In the sealed box of a pool robot stands a battery pack of 0.62 kg, 112 mm long, 38 wide and 68 high, and this piece holds it down. Two bosses with holes for 2.9 mm screws stand beyond the pack's ends, 67 mm either side of its middle; measured from their top faces, the pack's top lies 59.4 mm up, with a 2 mm foam pad on it that should be squeezed to 1.4, and wires pass 6 mm above the pack. The robot travels by parcel: in a drop, taken as 20 g in its carton, the pack pulls up with 120 N, and the piece may then take a small set but must not let go. 50,000 are needed each year.

A plastic strap would creep and let the foam relax, so I stamp this from 304 strip, 0.8 mm thick and 16 wide. A progressive die blanks, pierces and bends it in one pass.

It is a plain bridge. The top runs 60.8 mm above the bosses, which squeezes the pad to 1.4 mm and stays clear of the wires. The legs pass the pack's ends with 0.3 mm to spare, so they also keep it from sliding lengthways. Each foot turns outward and has one 3.3 mm hole.

The top bows until the pack bears near the legs; the feet are the weak place. In the drop each leg pulls with 60 N, about 7.5 mm from the screw head's edge: 450 N mm. Annealed 304 starts to yield there at 1.7 mm³ × 205 MPa = 350 N mm and gives way fully at about 525. So the strap bends slightly in the worst drop and still holds.

CAD program (CadQuery, mm):

```python
"""Battery strap. Its feet lie on z = 0."""

import cadquery as cq

WALL = 3
SIDES = (1, -1)
CLEAR = {2.2: 2.6, 2.9: 3.3, 3: 3.4, 3.5: 4, 4: 4.4, 4.2: 4.7}
BOX_Z = 31
BATTERY = (112, 38, 68)
PAD_T = 1.4
BATTERY_Z = BOX_Z + WALL + PAD_T
STRAP_T = 0.8
STRAP_W = 16
STRAP_R = 1
STRAP_X = 56.3
STRAP_END = 73
STRAP_SCREW = 67
STRAP_Z = 44


def both(half):
    """The points of an outline's right half, followed by their mirror images."""
    return [*half, *[(-x, y) for x, y in reversed(half) if x]]


top = BATTERY_Z + BATTERY[2] + PAD_T - STRAP_Z
half = [(STRAP_END, 0), (STRAP_END, STRAP_T), (STRAP_X + STRAP_T, STRAP_T), (STRAP_X + STRAP_T, top + STRAP_T)]
half = [(STRAP_X, top), (STRAP_X, 0), *half]
radii = [(0, STRAP_R), (1, STRAP_R + STRAP_T), (4, STRAP_R), (5, STRAP_R + STRAP_T)]

part = cq.Workplane("XZ").polyline(both(half)).close().extrude(STRAP_W / 2, both=True)
for index, radius in radii:
    x, z = half[index]
    for s in SIDES:
        part = part.edges(cq.selectors.NearestToPointSelector((s * x, 0, z))).fillet(radius)

result = (
    part.copyWorkplane(cq.Workplane("XY", origin=(0, 0, STRAP_T)))
    .pushPoints([(s * STRAP_SCREW, 0) for s in SIDES])
    .hole(CLEAR[2.9], STRAP_T)
)
```
